Welding wire rides on the robot's turning body, and this upright holds the spool's bracket above it. From the body's vertical mounting face, two bosses offer M8 threads 20 deep, one 50 mm above the other. The bracket's flat foot is steel, up to 60 mm deep from front to back, and gets welded on 269 mm above the lower thread. A full spool weighs 200 N; its middle hangs 128 mm out from the mounting face, 32 to one side of the threads and 65 above the foot. Starts and stops of the robot may treble that load. Weld spatter and grinding dust are normal. One per robot, 400 robots a year.

The spool hangs off to two sides, so the upright is bent both ways, and a square tube is equally stiff in both. I take 45 × 45 × 4 mm in S235, which welds readily to the steel bracket. It is sawn to 285 mm: the end is square for the bracket's foot, and 16 mm are left below the lower screw.

The spool's middle is 105 mm from the tube's centre, so the main moment is 200 × 0.105 = 21 N m. At a screw hole, with the sideways part added, the stress is about 4 MPa. Trebled, it is still low.

The screws clamp only the rear wall, through 9 mm holes, because clamping across the hollow would squash the tube. Holes of 16 mm in the front wall let head and key through. Sawing and drilling are all it needs before welding, and it is coated afterwards.

The model, in FreeCAD:

```python
"""Spool post, in the robot's coordinates: z up from the floor, on the axis about which the body turns.

The mounting face is at y = 120 and looks toward +y; the lower thread is at x = -8, z = 226.
"""

import FreeCAD as App
import Part
from FreeCAD import Vector

CLEAR = {3: 3.4, 4: 4.5, 5: 5.5, 6: 6.6, 8: 9, 10: 11, 12: 13.5, 14: 15.5, 16: 18}
POST_FACE = 120
POST_X, POST, POST_WALL, POST_Z = -8, 45, 4, (210, 495)
POST_TAPS = [(POST_X, 226), (POST_X, 276)]  # x, z of the M8 threads


def square(side, r, centre):
    """Square bar over the height of the post, with rounded upright edges."""
    corner = Vector(centre[0] - side / 2, centre[1] - side / 2, POST_Z[0])
    height = POST_Z[1] - POST_Z[0]
    bar = Part.makeBox(side, side, height, corner)
    upright = [e for e in bar.Edges if e.BoundBox.ZLength > height / 2]
    return bar.makeFillet(r, upright)


def drill(d, start, end):
    """Round cutters along y at the threads, 1 mm longer than the wall at each end."""
    return [Part.makeCylinder(d / 2, end - start + 2, Vector(x, start - 1, z), Vector(0, 1, 0))
            for x, z in POST_TAPS]


# Clearance holes in the wall that lies on the tapped holes
POST_HOLES = drill(CLEAR[8], POST_FACE, POST_FACE + POST_WALL)
POST_ACCESS = drill(16, POST_FACE + POST - POST_WALL, POST_FACE + POST)

middle = (POST_X, POST_FACE + POST / 2)
post = square(POST, 2 * POST_WALL, middle)
post = post.cut(square(POST - 2 * POST_WALL, POST_WALL, middle))
for hole in POST_HOLES + POST_ACCESS:
    post = post.cut(hole)

result = post
Part.show(result)
```
